The rear body of a 17 kg mower rolls on a fixed lengthwise shaft. This part holds the shaft's front end down in a half-round cradle in the main body.

Datum: the shaft's axis, in the middle of the four bosses.
- Shaft 25 mm across, with a groove 3 mm wide and 22 mm in diameter, 5 mm ahead of the datum. The cradle runs from 20 mm behind it to 15 mm ahead.
- Four bosses at 10 mm fore and aft and 19 mm to each side, for 3.9 mm thread-forming screws. Their tops lie 0.3 mm below the axis.
- The shaft must neither turn nor slide. The rear wheels push it lengthwise with up to 182 N.
- When the mower is lifted, the hanging rear body (4.7 kg) levers the shaft up with about 350 N.
- Inside a sealed housing, fitted from above.

I make it a saddle: a 5 mm plate with a half-round arch, 3 mm thick, over the shaft. The plate's underside lies on the shaft's axis, so it stands 0.3 mm clear of the bosses. Tightening the screws therefore squeezes the shaft instead of the bosses, and friction keeps it from turning.

Friction alone shouldn't take the lengthwise push. A 2.8 mm wide rib inside the arch drops into the shaft's groove. It bears on about 50 mm², so 182 N gives 3.6 MPa.

The lifting load bends the saddle between its screws, 38 mm apart. A cross rib over the arch stiffens it there.

PA6-GF30 keeps its grip under lasting screw load better than a filled polypropylene would. The shape draws straight up, with the half-bore and its key rib open below, so a plain two-part mould makes it.

CAD program (FreeCAD, mm):

```python
"""Pivot clamp. About the middle of its bed; the shaft runs along x."""

import math
import FreeCAD as App
import Part
from FreeCAD import Vector

WALL = 3
DRAFT, FINE = 1.5, 0.6  # degrees on walls, and on ribs and bosses


def slope(degrees):
    return math.tan(math.radians(degrees))


def pairs(spots):
    return [(x, s * y) for x, y in spots for s in (1, -1)]


def oblong(x0, x1, y0, y1, r, z):
    """A rectangle with rounded corners, at height z."""
    turns = []
    for x, y, start in ((x1 - r, y0 + r, -90), (x1 - r, y1 - r, 0), (x0 + r, y1 - r, 90), (x0 + r, y0 + r, 180)):
        angles = [math.radians(start + a) for a in (0, 45, 90)]
        turns.append([Vector(x + r * math.cos(a), y + r * math.sin(a), z) for a in angles])
    edges = []
    for turn, following in zip(turns, turns[1:] + turns[:1]):
        edges.append(Part.Arc(*turn).toShape())
        edges.append(Part.LineSegment(turn[-1], following[0]).toShape())
    return Part.Wire(edges)


def drafted(x0, x1, y0, y1, r, wide, narrow, draft=DRAFT):
    """An outline extruded with draft, from the height where it is widest."""
    inset = abs(narrow - wide) * slope(draft)
    return Part.makeLoft([
        oblong(x0, x1, y0, y1, r, wide),
        oblong(x0 + inset, x1 - inset, y0 + inset, y1 - inset, r - inset, narrow),
    ], True, True)


def prism(points, direction):
    """A closed polygon extruded along direction."""
    return Part.Face(Part.makePolygon(points + points[:1])).extrude(direction)


def rod(d, x0, x1):
    """A round of diameter d along the shaft, from x0 to x1."""
    return Part.makeCylinder(d / 2, x1 - x0, Vector(x1, 0, 0), Vector(-1, 0, 0))


BIG = (8, 3.2, 4.4, 9.5)

CLAMP_X = 234
CLAMP_HALF = 15
CLAMP_SCREWS = pairs([(CLAMP_X - 10, 19), (CLAMP_X + 10, 19)])
CLAMP_T = 5
SHAFT_D = 25
KEY_GROOVE = (22, 3)
KEY_X = CLAMP_X + 5

half, spots = CLAMP_HALF, [(x - CLAMP_X, y) for x, y in CLAMP_SCREWS]

# Plate and shaft housing share the same drafted outline
slab = Part.makeBox(60, 60, CLAMP_T + 1, Vector(-30, -30, -1))
housing = rod(SHAFT_D + 2 * WALL, -30, 30)
clamp = drafted(-half, half, -25, 25, 4, 0, 20).common(slab.fuse(housing))

# Rib across the housing, thinnest at its tip
tip, root = 18, 1
thin = 2.2 / 2
thick = thin + (tip - root) * slope(FINE)
rib = prism([Vector(-thick, -30, root), Vector(thick, -30, root), Vector(thin, -30, tip), Vector(-thin, -30, tip)],
            Vector(0, 60, 0))
side = [(-24, 0), (-24, CLAMP_T + 1), (-8, 18), (8, 18), (24, CLAMP_T + 1), (24, 0)]
rib = rib.common(prism([Vector(-5, y, z) for y, z in side], Vector(10, 0, 0)))
clamp = clamp.fuse(rib).removeSplitter()

# Shaft with its key groove, and the screw holes
key = KEY_X - CLAMP_X
groove = rod(30, key - 1.4, key + 1.4).cut(rod(KEY_GROOVE[0] + 0.3, key - 2, key + 2))
shaft = rod(SHAFT_D, -30, 30).cut(groove)
holes = [Part.makeCylinder(BIG[2] / 2, CLAMP_T + 2, Vector(x, y, -1)) for x, y in spots]
clamp = clamp.cut([shaft] + holes).removeSplitter()

result = clamp
Part.show(result)
```
